A condenser coil of about 1 kg and its 0.25 kg fan need one carrier that holds them over a steel base plate and leads the air from one to the other. Take the middle of the coil's rear tube row as datum: the base is 85 mm below, a filter mat 60 mm in front, and the fins reach 91.6 mm to each side, 75 mm up and down, and 20 mm to the rear. Eight 10 mm copper tubes, in two rows of four on a 40 mm grid, run on straight to 100 mm at each side, where they are bent at one side and joined to return bends with a torch at the other; the fan behind is 120 mm square and 38 mm deep, with a 115 mm bore and screws 52.5 mm off its axis both ways, and 300 carriers are needed a year.

The tubes are stiff enough to carry their fins, so the carrier holds the coil by its tubes. It is a channel of 1.5 mm sheet, laser-cut and bent, with eight 10.1 mm holes in each cheek, where the tubes are soldered in. The cheeks' outer faces are 97.75 mm from the middle, where the tubes are still straight.

I use stainless steel because the torch would burn zinc or paint off round every tube.

The plate between the cheeks has a 116 mm opening and pilot holes for the fan's screws. It stands 7.5 mm behind the fins, so that air from their corners can reach the round opening. But this gap is open above and below the coil: two slots of 192.5 x 7.5 mm, together 27% of the opening's area, would let the fan draw air that has not passed the fins. So I shut each slot with a strip of EPDM foam, 10 mm square and 192 mm long, cut from bought strip and pressed in between plate and fins after the soldering, whose heat would spoil it. The gap squeezes the foam by a quarter, which holds it in place. Flush with the fins' ends, the strips reach to 65 mm from the fan's axis and stay clear of the opening, whose edge is at 58 mm. The program draws the sheet alone.

A foot, 170 mm wide, is folded back under the fan. It is narrower than the channel, which keeps its fold clear of the cheeks' bends. Its two 6.6 mm holes lie 16 mm behind the fan, where a key comes straight down with the fan in place.

CAD program (CadQuery, mm):

```python
"""Shroud."""

import cadquery as cq


def grid(us, vs, centre=(0, 0)):
    return [(centre[0] + u, centre[1] + v) for v in vs for u in us]


def corners(u, v, centre=(0, 0)):
    return grid((-u, u), (-v, v), centre)


def row(count, pitch):
    return [(k - (count - 1) / 2) * pitch for k in range(count)]


PILOT = 3.3
FIN_H = 150
HOT_ROWS = 2
COIL_D = 10
COIL_PITCH = 40
COIL_X = 120
COIL_Z = row(4, COIL_PITCH)
SHROUD_T, SHROUD_X, SHROUD_Y, SHROUD_Z, SHROUD_FOOT, FAN_HOLES, SHROUD_HOLES = 1.5, 97, 29, -85, -95, corners(52.5, 52.5), (-70, 70)
FAN_BORE = 116


def holes(plane, d, points, reach=10):
    return plane.pushPoints(points).circle(d / 2).extrude(reach, both=True)


U_HALF = COIL_PITCH / 2


def tubes(rows):
    """Where the tubes cross the fins, as (y, z)."""
    return grid([COIL_PITCH * j for j in range(rows)], COIL_Z)


def channel(half_x, back, front, r):
    """A block as high as the fins, with its two back corners rounded."""
    return (
        cq.Workplane("XY", origin=(0, back, 0))
        .box(2 * half_x, front - back, FIN_H, centered=(True, False, True))
        .edges("|Z and <Y")
        .fillet(r)
    )


def angle(back, bottom, r):
    """A block from the foot's end to back, with its lower front corner rounded."""
    return (
        cq.Workplane("XY", origin=(0, SHROUD_FOOT, bottom))
        .box(2 * 85, back - SHROUD_FOOT, -bottom, centered=(True, False, False))
        .edges("|X and >Y and <Z")
        .fillet(r)
    )


y, z, front = SHROUD_T / 2 - SHROUD_Y, SHROUD_Z + SHROUD_T / 2, HOT_ROWS * COIL_PITCH - U_HALF
half_t = SHROUD_T / 2

# Two bought foam strips, 10 x 10 x 192, shut the gap between plate and fins above and below; they go in after soldering
sides = channel(SHROUD_X + half_t, y - half_t, front, 2 * SHROUD_T).cut(
    channel(SHROUD_X - half_t, y + half_t, front, SHROUD_T)
)
foot = angle(y + half_t, z - half_t, 2 * SHROUD_T).cut(
    angle(y - half_t, z + half_t, SHROUD_T)
)

fan_plane = cq.Workplane("XZ", origin=(0, y, 0))
foot_plane = cq.Workplane("XY", origin=(0, 0, z))

result = (
    sides.union(foot)
    .cut(holes(cq.Workplane("YZ"), COIL_D + 0.1, tubes(HOT_ROWS), COIL_X))
    .cut(holes(fan_plane, FAN_BORE, [(0, 0)]))
    .cut(holes(fan_plane, PILOT, FAN_HOLES))
    .cut(holes(foot_plane, 6.6, grid(SHROUD_HOLES, (SHROUD_FOOT + 12,))))
)
```
